We need 10,000 nuts a year to pull a sealing head against a gasket on a 7/8-14 UNF male port. Positions are from the nut's mouth, pulled home.

- The head's crest lies at 14.2 mm, with a 19.8 mm gasket, 0.7 mm thick, just ahead of it. The nut centres the gasket.
- The head's flange is 20.1 mm across and its rear face is at 19.3 mm. Behind it is a 15.2 mm journal, then a thinner shank with a 14.9 mm weld band that the nut must pass.
- A fixed hexagon starts at 40.5 mm. Drawn back against it, the nut must uncover the crest by at least 2 mm.

People leak-check the made-up joint with helium. Gas load is 4 kN, and pressing the gasket adds more. The nut is run up with an inch spanner, without grease, inside a 35 mm circle, at up to 315 °C.

Uncovering the crest limits the length to 40.5 − 14.2 − 2 = 24.3 mm. At 22.4 mm the crest comes 3.9 mm clear and a 3.1 mm flange remains behind the 19.3 mm floor.

The nut is turned from 1 1/16 in (27 mm) hexagon bar. That leaves 2.4 mm of wall outside the thread at the flats, and the corners measure 31.2 mm. The bar is strain-hardened 316 because the gasket's pressing load comes on top of the gas load.

The thread is cut 12.3 mm deep, followed by a 20.4 mm bore that centres the gasket within 0.3 mm. The back bore is 15.5 mm, free on the journal and 0.3 mm clear all round the weld band.

One 2 mm hole is drilled through a flat at 13.85 mm, the middle of the gasket's thickness, so helium reaches both of its faces. The hole starts 0.55 mm past the thread. Silver inside prevents galling without grease.

The part in build123d (millimetres):

```python
"""Female nut."""

from math import cos, radians, tan
from build123d import *

EDGE = 0.2  # broken edges
SEAL_THREAD = 22.23
NUT_AF, NUT_L, NUT_BACK_BORE = 27, 22.4, 15.5
NUT_HEX_L, NUT_COLLAR_D = 19.5, 26
NUT_BEVEL, COLLAR_EDGE, MOUTH_CHAMFER = 30, 0.5, 0.3
NUT_THREAD_L = 12.3  # runs out just before the test port
NUT_CORE_D = 20.4  # centres the 19.8 x 11.2 gasket
BEAD_DEPTH, GASKET_T = 14.2, 0.7  # mouth to bead, and the fitter's gasket
PORT_D, PORT_Z = 2, BEAD_DEPTH - GASKET_T / 2  # one leak test port, over the gasket
FLANGE_END = 5.1


def taper(large_d, small_d, angle):
    """Length of a cone between two diameters, at an angle to the axis."""
    return (large_d - small_d) / 2 / tan(radians(angle))


def corners(af):
    return af / cos(radians(30))


NUT_FLOOR = BEAD_DEPTH + FLANGE_END


def hexagon(af, length, face_d, bevel):
    """A length of hexagon bar, both ends bevelled outward from face_d."""
    drop = taper(corners(af) + 1, face_d, 90 - bevel)
    with BuildPart() as bar:
        with BuildSketch():
            RegularPolygon(af / 2, 6, major_radius=False, rotation=30)
        extrude(amount=length)
        with BuildSketch(Plane.XZ):
            r = (corners(af) + 1) / 2
            Polygon((0, 0), (face_d / 2, 0), (r, drop), (r, length - drop), (face_d / 2, length), (0, length), align=None)
        revolve(axis=Axis.Z, mode=Mode.INTERSECT)
    return bar.part


def rim(piece, d, z):
    """The circular edge of diameter d at height z."""
    return [e for e in piece.edges().filter_by(GeomType.CIRCLE) if abs(2 * e.radius - d) + abs(e.arc_center.Z - z) < 0.01]


UP = (Align.CENTER, Align.CENTER, Align.MIN)

with BuildPart() as nut:
    add(hexagon(NUT_AF, NUT_HEX_L, NUT_COLLAR_D, NUT_BEVEL))
    Cylinder(NUT_COLLAR_D / 2, NUT_L, align=UP)
    for d, depth in (SEAL_THREAD, NUT_THREAD_L), (NUT_CORE_D, NUT_FLOOR), (NUT_BACK_BORE, NUT_L):
        Cylinder(d / 2, depth, align=UP, mode=Mode.SUBTRACT)
    chamfer(rim(nut, SEAL_THREAD, 0), MOUTH_CHAMFER)
    chamfer(rim(nut, NUT_BACK_BORE, NUT_FLOOR) + rim(nut, NUT_BACK_BORE, NUT_L), EDGE)
    fillet(rim(nut, NUT_COLLAR_D, NUT_L), COLLAR_EDGE)
    with BuildSketch(Plane.YZ), Locations((0, PORT_Z)):
        Circle(PORT_D / 2)
    extrude(amount=NUT_AF, mode=Mode.SUBTRACT)

result = nut.part
```
